Four of these run on the hard plastic wheels of a toy car that is pushed over floors and braked until its front wheels lock.

- Axial datum: the wheel's inner side, at 0. The car's frame is 1 mm beyond it, so nothing may pass 0.
- Rim radius: 24.8 mm at 0, 25.0 at 12, rising to 26.4 at 16 and level to 19. From 19 to 20 stands a lip of 27 mm radius.
- The axle runs 31 mm above the floor.
- Load: about 1 N of weight and up to 2 N of braking pull per wheel.
- Must not creep or come off in play; fitted without adhesive.
- Should grip smooth floors and look like a tyre.
- 120,000 a year.

It stays on by stretch alone, so I mould it in TPE, which grips the floor and can be pulled off its core. It is smaller than the rim by 0.6 mm in radius at two places: a 2.5 mm inner sidewall at 24.2 mm radius, and the seat beside the lip. Between them the shell stands clear of the rim, which makes it easier to push on. The lip stops it on the outside.

The axle height sets the largest radius at 31 mm on the rim. I put that crown 3.5 mm from the inner side, and from there the outside curves down to 28 mm at the lip. The mould parts at the crown, so both halves pull straight. I mould the crown at 30.5 mm, because it grows when the sidewall is stretched from 24.2 to 24.8 mm: the rubber keeps its volume, so the crown comes to √(30.5² + 24.8² − 24.2²) = 31.0 mm. Moulded at 31 mm it would grow to 31.5 mm, and the axle would run 0.5 mm too high.

Ten tread blocks, each 20° wide, stand on the curved flank, and sixty small notches knurl the inner shoulder. Both open along the pull and need no slides.

The model, in build123d:

```python
"""Tyre. A shell that is stretched over the rim, with tread blocks outside and a knurled inner shoulder."""

from build123d import *

AXLE_Z = 31
TYRE_R, TYRE_EDGE_R, TYRE_CROWN = AXLE_Z - 0.5, 28, 3.5  # as moulded; stretched over the rim, the crown grows by 0.5
RIM_R = 25
RIM_SEAT_R = 26.4
RIM_LIP = 19
RIM_STEP = 12
BLOCKS, BLOCK_ANGLE, BLOCK_HEIGHT, NOTCHES = 10, 20, 1.1, 60


def outline(*points, on=Plane.XY):
    with BuildSketch(on) as sketch:
        with BuildLine():
            Polyline(*points, close=True)
        make_face()
    return sketch.sketch


def section(*points):
    """Half a section through a round piece, as (radius, z)."""
    return outline(*points, on=Plane.XZ)


stretch, sidewall, shoulder = 0.6, 2.5, 0.7
with BuildPart() as piece:
    with BuildSketch(Plane.XZ):
        with BuildLine():
            Polyline((TYRE_EDGE_R, RIM_LIP), (RIM_SEAT_R + 0.05 - stretch, RIM_LIP), (RIM_SEAT_R - 0.2 - stretch, sidewall), (RIM_R - 0.15 - stretch, sidewall),
                     (RIM_R - 0.2 - stretch, 0), (TYRE_R - shoulder, 0), (TYRE_R - 0.05, shoulder), (TYRE_R, TYRE_CROWN))
            RadiusArc((TYRE_R, TYRE_CROWN), (TYRE_EDGE_R, RIM_LIP), -80)
        make_face()
    revolve(axis=Axis.Z)
    with BuildPart(mode=Mode.PRIVATE) as block:
        revolve(section((TYRE_EDGE_R - 0.5, RIM_LIP - 0.2), (TYRE_EDGE_R + BLOCK_HEIGHT, RIM_LIP - 1), (TYRE_R - 0.4, RIM_STEP - 1), (TYRE_R - 0.2, TYRE_CROWN + 0.5), (TYRE_EDGE_R - 0.5, TYRE_CROWN + 0.5)), Axis.Z, BLOCK_ANGLE)
    with PolarLocations(0, BLOCKS, start_angle=-6):
        add(block.part)
    with BuildPart(mode=Mode.PRIVATE) as notch:
        with BuildSketch():
            Rectangle(1.8, 1.4)
        extrude(amount=TYRE_CROWN - 1, taper=5)
    with PolarLocations(TYRE_R, NOTCHES, start_angle=180 / NOTCHES):
        add(notch.part, mode=Mode.SUBTRACT)

result = piece.part
```
